- Moving saddle of a ball screw slide: 200 mm of travel between stops 261 apart. 1,000 a year.
- Datum: middle x = 0, centre y = 0, slide's underside z = 0.
- Guide block: 27 wide, top z 25.5, M3 threads 3.5 deep on a 20 mm square. One side is its datum.
- Body: walls y ±16 to ±17.8, up to z 45; inside them it reaches z 23.5.
- Ball nut: 28 x 40, axis z 43.5, with a 4 mm key and grease nipple on top. It may sit 0.07 off line. A 30 mm square flange, 5 thick, clamps its idle-side end with M3 screws on a 24 mm square.
- Optional cover, 1.5 thick: roof underside z 61; above z 53 it narrows to y ±18.5 inside; below that, legs from y ±21.5, down to z 40.5.
- Payload: M4 screws, above the cover; 40 kg, at worst all on one side.
- Limit-switch flags hang below, M3.

The saddle must pass over the walls and under the cover's legs. That folded shape is constant along x, so I extrude it in 6063-T6 and saw it to 60 mm, which leaves 0.5 mm spare at each stop.

It clears the walls by 0.6 mm and rises outside the cover to two ledges at z 63.5, with M4 threads at x 0 and ±25, y ±30.5. The payload bends the 2.5 mm leg outside each wall. With 40 kg on one ledge it sees 392 × 10.85 / (60 × 2.5² / 6) = 68 MPa, which the alloy stands.

The nut's bore is 28.3 mm, so the nut can shift 0.15 mm and find the screw's axis. That leaves 1.25 mm of metal each side, loaded mainly in push and pull. A pocket 9 mm deep hides its flange and screw heads. The guide block sits against a milled lip. Its screws drop through wells from the deck before the nut goes in. A 2 mm floor under M3 x 5 screws gives 3 mm of thread and keeps the heads 1.0 mm off the nut.

CAD program (CadQuery, mm):

```python
"""Carriage."""

import math
import cadquery as cq

axis_z = 43.5
carriage_len = 60
gap = 0.6  # carriage to walls and cover
lead_in = 0.5
die_r = 0.4  # least corner of an extrusion
seat_play = 0.1  # the guide block lies against the -y flank of its seat; this is the room at the other
M2_5 = 2.5
M3 = 3
M4 = 4
metric = {M2_5: (0.45, 2.9), M3: (0.5, 3.4), M4: (0.7, 4.5)}
heads = {M2_5: (4.5, 2, 5), M3: (5.5, 2.5, 6), M4: (7, 3, 7.5)}
inside_w, wall_t, wall_top = 32, 1.8, 45
wall_y = inside_w / 2 + wall_t
channel_top = 23.5
seat_z = 12.5
guide_w = 27
guide_h = 13
guide_holes = 20
guide_top = seat_z + guide_h
crown_z = 61
neck_y = 18.5
shoulder_z = 53
shoulder_y = 21.5
carriage_w, carriage_top, skirt_z, ledge_w = 68, 63.5, 35, 7
payload_xs, payload_tap = (-25, 0, 25), 10  # M4, depth
cover_slot_z, keel_z = 40, channel_top + gap
flag_xs, flag_tap = (-10, 10), 6  # M3 under each skirt, for a limit switch's flag
pocket_depth, pocket_w, pocket_r = 9, 32, 3.5  # hides the nut's flange and screws
guide_grip, flange_tap, nipple_hole = 2, 6, 6  # the heads of the guide screws lie clear below the nut's bore
ledge_y, guide_seat_w = (carriage_w - ledge_w) / 2, guide_w + seat_play
deck_z, keel_lip, pocket_x = crown_z - gap, guide_top - keel_z, pocket_depth - carriage_len / 2
nut_d = 28
nut_len = 40
nut_seat_d, nut_opening = nut_d + 0.3, 22.5  # the nut finds the screw's axis before the flange is tightened
flange_w = 30
flange_holes = 24
flange_gap = 0.3
key_len = 16
key_slot_w = 4.5
nipple_x = 7.5
nut_start = pocket_x - flange_gap  # from the carriage's middle
nut_end, key_slot_end, key_slot_z = nut_start + nut_len, nut_start + (nut_len + key_len) / 2 + 1, axis_z + nut_d / 2 - 1


def rounded(corners):
    """A sketch through corners (u, v) or (u, v, radius)."""
    points = [c[:2] for c in corners]
    sketch = cq.Sketch().polygon([*points, points[0]])
    for r in sorted({c[2] for c in corners if len(c) == 3}):
        spots = [c[:2] for c in corners if c[2:] == (r,)]
        sketch = (
            sketch.vertices()
            .filter(lambda v: any(math.dist(v.toTuple()[:2], spot) < 1e-6 for spot in spots))
            .fillet(r)
            .reset()
        )
    return sketch


def both_sides(half):
    """The corners of a symmetric outline, from those of its right half, bottom to top."""
    return [*half, *[(-u, *rest) for u, *rest in reversed(half)]]


def tapped(d, depth):
    """A blind tapped hole down from z = 0, with the tap drill's run-on and point."""
    core, drilled = (d - metric[d][0]) / 2, depth + 2 * metric[d][0]
    return (
        cq.Workplane("XZ")
        .polyline([(0, 0), (0, -drilled - 0.36 * core), (core, -drilled), (core, -depth), (d / 2, -depth), (d / 2, 0)])
        .close()
        .revolve(360, (0, 0), (0, 1))
        .val()
    )


def carriage_section():
    """The saddle reaches over each wall, down outside it, under the cover's leg and up again to a ledge."""
    inner, outer, over = wall_y - wall_t - gap, wall_y + gap, wall_top + gap
    side, ledge, leg = carriage_w / 2, carriage_w / 2 - ledge_w, shoulder_y - gap
    return rounded(both_sides([
        (inner, keel_z, die_r), (inner, over, die_r), (outer, over, die_r), (outer, skirt_z, die_r), (side, skirt_z, die_r), (side, carriage_top), (ledge, carriage_top),
        (ledge, cover_slot_z, 1.5), (leg, cover_slot_z, 1.5), (leg, shoulder_z - gap, 0.7), (neck_y - gap, shoulder_z - gap, 1.5), (neck_y - gap, deck_z, 1.5)]))


end = carriage_len / 2
carriage = cq.Workplane("YZ", origin=(-end, 0, 0)).placeSketch(carriage_section()).extrude(carriage_len)

# seat of the guide block, whose ground side lies against the -y lip
guide_seat = cq.Workplane("XY", origin=(0, seat_play / 2, keel_z)).box(
    carriage_len, guide_seat_w, keel_lip, centered=(True, True, False)
)

pocket_bottom = keel_z - 20
pocket = (
    cq.Workplane("XY", origin=(-end, 0, pocket_bottom))
    .box(pocket_depth, pocket_w, axis_z + flange_w / 2 + 0.4 - pocket_bottom, centered=(False, True, False))
    .edges("|X and >Z")
    .fillet(pocket_r)
)

nut_bore = (
    cq.Workplane("XY", origin=(0, 0, axis_z))
    .polyline([
        (pocket_x, 0), (pocket_x, nut_seat_d / 2 + lead_in), (pocket_x + lead_in, nut_seat_d / 2), (nut_end, nut_seat_d / 2),
        (nut_end, nut_opening / 2), (end, nut_opening / 2), (end, 0)])
    .close()
    .revolve(360, (0, 0), (1, 0))
)

# slot for the nut's key
key_slot = (
    cq.Workplane("XY", origin=((key_slot_end - end - key_slot_w) / 2, 0, key_slot_z))
    .slot2D(key_slot_end + end + key_slot_w, key_slot_w)
    .extrude(deck_z - key_slot_z)
)

carriage = carriage.cut(guide_seat).cut(pocket).cut(nut_bore).cut(key_slot)

flange_thread = tapped(M3, flange_tap)
payload_thread = tapped(M4, payload_tap)
flag_thread = tapped(M3, flag_tap)

carriage = (
    carriage
    .copyWorkplane(cq.Workplane(cq.Plane((pocket_x, 0, axis_z), (0, 1, 0), (-1, 0, 0))))
    .rect(flange_holes, flange_holes, forConstruction=True)
    .vertices()
    .cutEach(lambda loc: flange_thread.moved(loc), True)
    # the screws go in before the nut
    .copyWorkplane(cq.Workplane("XY", origin=(0, 0, deck_z)))
    .rect(guide_holes, guide_holes, forConstruction=True)
    .vertices()
    .cboreHole(metric[M3][1], heads[M3][2], deck_z - guide_top - guide_grip, deck_z - guide_top)
    .pushPoints([(nut_start + nipple_x, 0)])
    .hole(nipple_hole, deck_z - axis_z - nut_d / 4)
    .copyWorkplane(cq.Workplane("XY", origin=(0, 0, carriage_top)))
    .pushPoints([(x, way * ledge_y) for x in payload_xs for way in (-1, 1)])
    .cutEach(lambda loc: payload_thread.moved(loc), True)
    .copyWorkplane(cq.Workplane(cq.Plane((0, 0, skirt_z), (1, 0, 0), (0, 0, -1))))
    .pushPoints([(x, way * ledge_y) for x in flag_xs for way in (-1, 1)])
    .cutEach(lambda loc: flag_thread.moved(loc), True)
)

result = carriage
```
